This is the lower half of the front wheel unit of a toy car, and 100,000 are needed a year. Measure from the middle of its floor's underside, x rearward. Two separate 4 mm axles with 6 mm heads lie end to end across the car at x = -14, z = 1; a lid whose plate starts at z = 10 closes their bearings from above and is locked by two 2.9 mm screws from below at x = -5, y = ±14. Four loops hang from the lid outside the tray's end walls, at y = ±13 with their inner faces at x = ±28.8, and must snap over barbs on the tray; their windows are 5.5 mm wide and start at z = 1.8. Each wheel, 48.5 mm off centre, takes up to 27 N upward. The car's floor tile lies at z = 12, is 5.5 mm thick and has a 44 mm square window centred over the tray, edges rounded by 2 mm; the tray must hold it so that a child can pull it off. At x = 34 stands the 2 mm front wall of the rear unit, with a socket 15.2 mm wide, 8.2 mm high from z = 0 and 20 mm deep, which the tray must click into and out of.

Springs, bearings and a plug in one piece call for injection-moulded ABS. The axles are centred in the floor's thickness, so a trough bulges below it. Each axle has two half-round 4.3 mm seats, in the side wall and in a rib 2.7 mm off centre that also holds its head. With 27 N at the wheel, the inner seat takes 27 x 19.5/26.3 = 20 N.

Two clips rise 15 mm from the floor and hook 0.8 mm over the window's edge. At 2.2 mm thick they strain by 1.5 x 2.2 x 0.8/15² = 1.2 %. Their ends run into the floor with 2 mm radii, and the openings under the barbs end in half rounds beyond those radii, so no sharp corners meet there. The corner along each clip's inner face is still sharp.

The plug is two rails closed at the tip, round a latch 8 mm wide and 2.4 mm thick with a 0.7 mm barb. The latch is rooted at the tip, so a pull draws the barb deeper; a hold face of only 32 degrees lets it go.

The model, in FreeCAD:

```python
"""Frame tray. The lower half of the front frame, with the clips for the floor and the plug for the carrier. Each axle turns in the side wall and in a rib that holds its head."""

from math import radians, sqrt, tan
import FreeCAD as App
import Part
from FreeCAD import Vector

DRAFT = 1
PLAY = 0.3
EDGE, THICK = 64, 5.5
BAR = 10
WINDOW_ROUND = 2
WINDOW = EDGE - 2 * BAR
WHEEL_R = 30
HEAD_D, HEAD_H = 6, 1.2
AXLE_D = 4
FRONT_X = -46
SEAM, DECK = 29, 41
HIGH, AXLE_Z = DECK - SEAM, WHEEL_R - SEAM
SCREW_D = 2.9
FRAME_L, FRAME_W, FRAME_WALL, LID = 57.4, 60, 2, 2
NOTCH_L, NOTCH_W = 8, 15
LOOP_Y = 13
LOOP_BAR = 2
LOOP_WINDOW = 5.5
BARB = 0.6
FRAME_AXLE = FRONT_X + EDGE / 2
HEAD_Y, TROUGH_R, CAP_W = HEAD_H + 0.15, HEAD_D / 2 + 0.5, 8  # the axles' heads back each other when the wheels are pressed on
RIB_Y = HEAD_Y + 0.35 + FRAME_WALL / 2
FRAME_SCREWS = [(-5, y) for y in (-14, 14)]
CLIP_X, CLIP_W, CLIP_T, CLIP_BARB = 5, 18, 2.2, 0.8
CLIP_Y, CLIP_ROOT, CLIP_WINDOW = WINDOW / 2 - 0.1, WINDOW / 2 - 0.25, 3
CLIP_FOOT, CLIP_LEAN = 2, 3  # a clip's ends run into the tray's floor in arcs, and lean where the mould's halves shut along them
CLIP_Z = HIGH + THICK - WINDOW_ROUND + WINDOW_ROUND * (sqrt(2) - 1)  # where the barb's 45 degree face, which lies on the window's round edge, leaves the window's wall
CLIP_FACE = [(CLIP_ROOT, FRAME_WALL), (CLIP_Y, CLIP_Z + CLIP_Y - WINDOW / 2), (WINDOW / 2 + CLIP_BARB, CLIP_Z + CLIP_BARB)]
CARRIER_L = 60
WALL = 2
SCREW_X = 12
LINK_W = 15
LINK_H = 8
LINK_X, LINK_L = EDGE - CARRIER_L / 2, CARRIER_L / 2 - SCREW_X + WALL  # its shoulder, from the middle of the frame, and its depth in the carrier
LATCH_W, LATCH_T, LATCH_BARB, LATCH_HOLD, LATCH_LEAD = 8, 2.4, 0.7, 32, 42

ORIGIN, X, Y, Z = Vector(0, 0, 0), Vector(1, 0, 0), Vector(0, 1, 0), Vector(0, 0, 1)


def both_sides(points):
    """An outline from its half on the side of +y."""
    return [(x, -y) for x, y in points if y] + [(x, y) for x, y in points if y][::-1]


def rounded(half, z):
    """A level wire with square corners, from the (x, y, radius) of those on the side of +y."""
    corners = [Vector(x, y, z) for x, y in both_sides([(x, y) for x, y, r in half])]
    radii = [r for x, y, r in half]
    radii += radii[::-1]
    arcs = []
    for i, (corner, r) in enumerate(zip(corners, radii)):
        back = (corners[i - 1] - corner).normalize() * r
        ahead = (corners[(i + 1) % len(corners)] - corner).normalize() * r
        arcs.append((corner + back, corner + (back + ahead) * (1 - sqrt(0.5)), corner + ahead))
    edges = []
    for i, (first, middle, last) in enumerate(arcs):
        edges.append(Part.LineSegment(arcs[i - 1][2], first).toShape())
        if radii[i]:
            edges.append(Part.Arc(first, middle, last).toShape())
    return Part.Wire(edges)


def prism(points, width):
    """An outline of (x, z) points, extruded evenly to both sides of the XZ plane."""
    corners = [Vector(x, -width / 2, z) for x, z in points]
    return Part.Face(Part.makePolygon(corners + corners[:1])).extrude(Vector(0, width, 0))


def frame_plan(inset, shrink, z):
    side = inset + shrink
    back = -FRAME_L / 2 + side
    return rounded([
        (FRAME_L / 2 - side, FRAME_W / 2 - side, 0.6 - shrink),
        (back, FRAME_W / 2 - side, 0.6 - shrink),
        (back, NOTCH_W / 2 + side, 0.6 - shrink),
        (back + NOTCH_L, NOTCH_W / 2 + side, 0.6 + shrink),
    ], z)


def frame_block(inset, z, height, draft):
    """The frame's plan at z, drawn up or down by the height and narrowed by the draft."""
    shrink = abs(height) * tan(radians(draft))
    return Part.makeLoft([frame_plan(inset, 0, z), frame_plan(inset, shrink, z + height)], True, True)


def across(radius, length):
    """A cylinder on the axles' line."""
    return Part.makeCylinder(radius, length, Vector(FRAME_AXLE, -length / 2, AXLE_Z), Y)


def axle_slot():
    """Across the tray: the axles' half-round seats, and above them the slot for the lid's bearing caps."""
    caps = prism(
        [(-CAP_W / 2, 0), (CAP_W / 2, 0), (CAP_W / 2 + 0.1, HIGH), (-CAP_W / 2 - 0.1, HIGH)], 2 * FRAME_W
    ).translated(Vector(FRAME_AXLE, 0, AXLE_Z))
    return across((AXLE_D + PLAY) / 2, 2 * FRAME_W).fuse(caps)


def plug():
    """Two rails run out of the tray and close round a springy latch, whose barb clicks in behind the carrier's front wall."""
    start, tip, catch = FRAME_AXLE + CAP_W / 2 + 1, LINK_X + LINK_L, LINK_X + WALL + 0.1
    hold, lead = (LATCH_BARB / tan(radians(angle)) for angle in (LATCH_HOLD, LATCH_LEAD))
    outer, inner = LINK_W / 2, LINK_W / 2 - FRAME_WALL
    end, top = tip - FRAME_WALL, HIGH - LID
    shrink = (top - LOOP_BAR) * tan(radians(DRAFT / 2))

    lower = Part.Face(rounded([(start, outer, 0), (tip, outer, 1.5)], 0)).extrude(Vector(0, 0, LOOP_BAR))
    lower = lower.cut(Part.makeBox(2 * end, 2 * inner, LOOP_BAR, Vector(-end, -inner, 0)))

    # the gap between the rails widens upwards, round its inner corners in cones
    gap = prism(
        [(-inner, LOOP_BAR), (inner, LOOP_BAR), (inner + shrink, top), (-inner - shrink, top)], 2 * end
    ).rotated(ORIGIN, Z, 90)
    gap_end = prism([(end, LOOP_BAR), (end + shrink, top), (end, top)], 2 * inner)
    corner = Part.makeCone(0, shrink, top - LOOP_BAR, Vector(end, inner, LOOP_BAR), Z, 90)
    upper = Part.makeLoft([
        rounded([(start, outer, 0), (tip, outer, 1.5)], LOOP_BAR),
        rounded([(start + shrink, outer - shrink, 0), (tip - shrink, outer - shrink, 1.5 - shrink)], top),
    ], True, True)
    upper = upper.cut([gap, gap_end, corner, corner.mirror(ORIGIN, Y)])

    shoulder = prism(
        [(LINK_X, HIGH), (LINK_X, LINK_H), (tip - 1.2, LINK_H), (tip, LINK_H - 1), (tip, HIGH)], 2 * LINK_W
    )
    latch = prism([
        (LINK_X, 0), (catch, 0), (catch + hold, -LATCH_BARB), (catch + hold + 0.4, -LATCH_BARB), (catch + hold + 0.4 + lead, 0),
        (tip - 1, 0), (tip - 1, LATCH_T), (LINK_X, LATCH_T),
    ], LATCH_W)
    return lower.fuse(upper).cut(shoulder).fuse(latch)


def clip_outline():
    """A clip and the floor under it, seen from the side."""
    half, foot, top = CLIP_W / 2, CLIP_W / 2 + CLIP_FOOT, 2 * HIGH
    side = both_sides([(-FRAME_WALL, foot), (0, foot), (0, half), (top, half - top * tan(radians(CLIP_LEAN)))])
    outline = prism([(CLIP_X + x, FRAME_WALL + z) for z, x in side], 2 * FRAME_W)
    corners = [
        edge for edge in outline.Edges
        if abs(edge.CenterOfMass.x - CLIP_X) < half + 0.1 and abs(edge.CenterOfMass.z - FRAME_WALL) < 0.1
    ]
    return outline.makeFillet(CLIP_FOOT, corners)


def clip():
    """A springy arm that rises through the lid and hooks over the window's edge of the floor tile."""
    y, z = CLIP_FACE[-1]
    arm = prism(
        [*CLIP_FACE, (y - 0.05, z + 0.4), (y - 1.4, z + 2.4), (CLIP_ROOT - CLIP_T + 0.4, z + 2.4), (CLIP_ROOT - CLIP_T, FRAME_WALL)],
        2 * CLIP_W,
    )
    return arm.rotated(ORIGIN, Z, 90).translated(Vector(CLIP_X, 0, 0)).common(clip_outline())


def clip_windows():
    """The openings in the tray under the clips' barbs. Their round ends lie beyond the clips' feet."""
    r = CLIP_WINDOW / 2
    left, right = CLIP_X - CLIP_W / 2 - CLIP_FOOT, CLIP_X + CLIP_W / 2 + CLIP_FOOT
    windows = []
    for y in (-CLIP_ROOT - r, CLIP_ROOT + r):
        slot = Part.Wire([
            Part.LineSegment(Vector(left, y - r, 0), Vector(right, y - r, 0)).toShape(),
            Part.Arc(Vector(right, y - r, 0), Vector(right + r, y, 0), Vector(right, y + r, 0)).toShape(),
            Part.LineSegment(Vector(right, y + r, 0), Vector(left, y + r, 0)).toShape(),
            Part.Arc(Vector(left, y + r, 0), Vector(left - r, y, 0), Vector(left, y - r, 0)).toShape(),
        ])
        windows.append(Part.Face(slot).extrude(Vector(0, 0, FRAME_WALL)))
    return windows


rim = HIGH - LID
tray = (
    across(TROUGH_R + FRAME_WALL, 2 * FRAME_W)
    .fuse(Part.makeBox(2 * FRAME_L, 2 * FRAME_W, LOOP_BAR, Vector(-FRAME_L, -FRAME_W, 0)))
    .common(frame_block(0, LOOP_BAR, -HIGH, DRAFT))
    .fuse(frame_block(0, LOOP_BAR, rim - LOOP_BAR, DRAFT / 2))
    .cut(frame_block(FRAME_WALL, rim, FRAME_WALL - rim, DRAFT / 2))
    .cut(across(TROUGH_R, FRAME_W - 2 * FRAME_WALL - 0.4))
)
for y in (-RIB_Y, RIB_Y):
    tray = tray.fuse(across(TROUGH_R + 0.3, FRAME_WALL).translated(Vector(0, y, 0)))
tray = tray.cut(axle_slot())

barb = prism(
    [(FRAME_L / 2 - 1, LOOP_BAR), (FRAME_L / 2 + BARB, LOOP_BAR), (FRAME_L / 2 + BARB, 5), (FRAME_L / 2 - 0.2, 8.5), (FRAME_L / 2 - 1, 8.5)],
    LOOP_WINDOW - 2,
)
for y in (-LOOP_Y, LOOP_Y):
    tray = tray.fuse(barb.translated(Vector(0, y, 0))).fuse(barb.mirror(ORIGIN, X).translated(Vector(0, y, 0)))

arm = clip()
screws = [Part.makeCylinder(SCREW_D / 2 + 0.15, 2 * FRAME_W, Vector(x, y, -FRAME_W)) for x, y in FRAME_SCREWS]
tray = tray.fuse(plug()).fuse(arm).fuse(arm.mirror(ORIGIN, Y)).cut(clip_windows()).cut(screws)

result = tray.removeSplitter()
Part.show(result)
```
